Where a robot's wrist cables enter a turning steel tube, the tube's edge could saw through their sheaths. This part guards that mouth.

- Tube: 32 mm bore with a 1 mm chamfer; its end face is 37 mm across.
- The tube turns 200° either way at up to 245°/s, while the cables are clamped behind it.
- Cables: 7, 8 and 11 mm, in a bundle of about 20 mm.
- Plugs of up to 18 mm go through the tube one after another, before this part is fitted. It must then go on round the cables.
- Grease may be present nearby.
- 400 a year.

The cables sweep round the mouth, so the guard must cover both the bore's edge and the end face, and be softer than the sheaths. Nitrile rubber does that and withstands grease.

It is a 2 mm sleeve with a 2 mm flange, compression-moulded in one piece. The flange is 37 mm across, to match the tube's end, and the sleeve reaches 10 mm into the bore. At 31.9 mm outside it slides in with room for a film of glue. The opening is 27.9 mm, which leaves about 4 mm round the bundle, and it widens slightly toward the inner end.

A knife slit after moulding lets the bush open round cables that already have their plugs on. Glue then holds it in the tube, so it turns with the tube and the cables slide on rubber.

CAD program (CadQuery, mm):

```python
"""Roll bush."""

import cadquery as cq

TUBES = {1: (70, 60, 234), 4: (40, 32, 159)}  # outside, bore, length
BUSH_WALL, BUSH_L = 2, 10  # rubber bushes in the mouths that the cables sweep round

k = 4

outside, r, end = TUBES[k][0] / 2 - 1.5, (TUBES[k][1] - 0.1) / 2, BUSH_WALL + BUSH_L
bush = (
    cq.Workplane("XZ")
    .polyline(
        [
            (r - BUSH_WALL, 0),
            (outside, 0),
            (outside - 0.1, BUSH_WALL),
            (r, BUSH_WALL),
            (r - 0.1, end),
            (r - BUSH_WALL + 0.3, end),
        ]
    )
    .close()
    .revolve(360, (0, 0, 0), (0, 1, 0))
)

result = bush
```
